Each corner of a triangular deck is a stack: a 12 mm pad on top, a 10 mm plate below, and between them the 4 mm flanges of two beams. The flanges stop short of the corner's outer end. This part fills the gap there and skirts the corner's sides.

Datum: the ball joint's centre in plan, x outward; depths from the pad's underside.

- Bolts through the stack: M12 at (±48, ±42), M8 at (±64, ±61). Payload screws, M12, at (±64, 0).
- The beams end at x = -80 and are 100 deep.
- The joint's cross pin lies 51 deep, along y, and ends at ±75. Its nuts, from 39 deep, are tightened from the side.
- The M12 nuts, with their washers, start 40 deep. The outer two are reached from the outer end, the others from below.
- It bears the clamping force only.
- 120 a year, indoors.

It must be as thick as the beam flanges, or the pad would rock when the stack is tightened. So it is 4 mm S235, cut by laser, with two sides folded down.

The web runs 79 mm either way from the joint, which brings it 1 mm short of the beams. The skirts' outer faces stand 87 mm from the middle. Inside they leave 8 mm beyond the ends of the cross pin.

Spanners decide the skirts' depth. Over the joint and outward they are only 36 mm deep. The cross pin's nuts start at 39 and the outer M12 nuts at 40, so both can be reached below the edge. Inward from there the edge slopes down to 100 mm, where it meets the beams at their full depth and closes the corner.

All holes in the web are clearance holes. The stack is located by its screws, and friction carries the load.

CAD program (FreeCAD, mm):

```python
"""Corner channel. z points up from the web's underside; the pad's underside, from which the depths count, is at z = 4."""

import FreeCAD as App
import Part
from FreeCAD import Vector

CLEAR = {3: 3.4, 4: 4.5, 5: 5.5, 6: 6.6, 8: 9, 10: 10.5, 12: 13.5, 16: 17.5}
LUG_T = 20
LUG_Y = 32
LUG_BOLT_X = 48
DECK_T = 4
BEAM_H = 100
CHANNEL_X = (-79, 79)
CHANNEL_Y = 87
LUG_BOLTS = [(x * LUG_BOLT_X, y * (LUG_Y + LUG_T / 2)) for x in (1, -1) for y in (1, -1)]
CHANNEL_BOLTS = [(x * 64, y * 61) for x in (1, -1) for y in (1, -1)]
PAYLOAD_HOLES = [(64, 0), (-64, 0), (-122, 0), (-159, 46), (-159, -46)]  # M12, their size


def plate(thickness, *corners):
    """A polygon, extruded up from z = 0; a third number rounds that corner."""
    points = [Vector(corner[0], corner[1], 0) for corner in corners]
    shape = Part.Face(Part.makePolygon(points + points[:1])).extrude(Vector(0, 0, thickness))
    for corner in corners:
        if len(corner) == 3:
            middle = Vector(corner[0], corner[1], thickness / 2)
            edges = [e for e in shape.Edges if e.CenterOfMass.distanceToPoint(middle) < 0.001]
            shape = shape.makeFillet(corner[2], edges)
    return shape


def about_x(*half):
    """The corners of an outline that is symmetric about the x axis."""
    return [*half, *[(x, -y, *r) for x, y, *r in reversed(half)]]


def holes(places, d):
    """Cutters for round holes through the web."""
    return [Part.makeCylinder(d / 2, DECK_T + 2, Vector(x, y, -1)) for x, y in places]


t, (rear, front), flat = DECK_T, CHANNEL_X, CHANNEL_Y - 2 * DECK_T

web = plate(t, *about_x((front - 5, 5), (front, 5), (front, flat), (rear, flat)))
web = web.cut(
    holes(LUG_BOLTS, CLEAR[12])
    + holes(CHANNEL_BOLTS, CLEAR[8])
    + holes([place for place in PAYLOAD_HOLES if place[0] > rear], CLEAR[12])
)

# A bend of one thickness inner radius, down from the web's edge
edge = Part.Face(Part.makePolygon([
    Vector(rear, flat, 0),
    Vector(front, flat, 0),
    Vector(front, flat, t),
    Vector(rear, flat, t),
    Vector(rear, flat, 0),
]))
bend = edge.revolve(Vector(0, flat, -t), Vector(-1, 0, 0), 90)

# The skirt's outline has x along the bend and y down, away from it
skirt = plate(t, (rear, 0), (front, 0), (front, 19, 2), (front - 9, 28, 2), (-7, 28, 5), (rear, BEAM_H - 2 * t, 1))
skirt.Placement = App.Placement(Vector(0, flat + t, -t), App.Rotation(Vector(1, 0, 0), -90))

flange = bend.fuse(skirt)
channel = web.multiFuse([flange, flange.mirror(Vector(0, 0, 0), Vector(0, 1, 0))]).removeSplitter()

result = channel
Part.show(result)
```
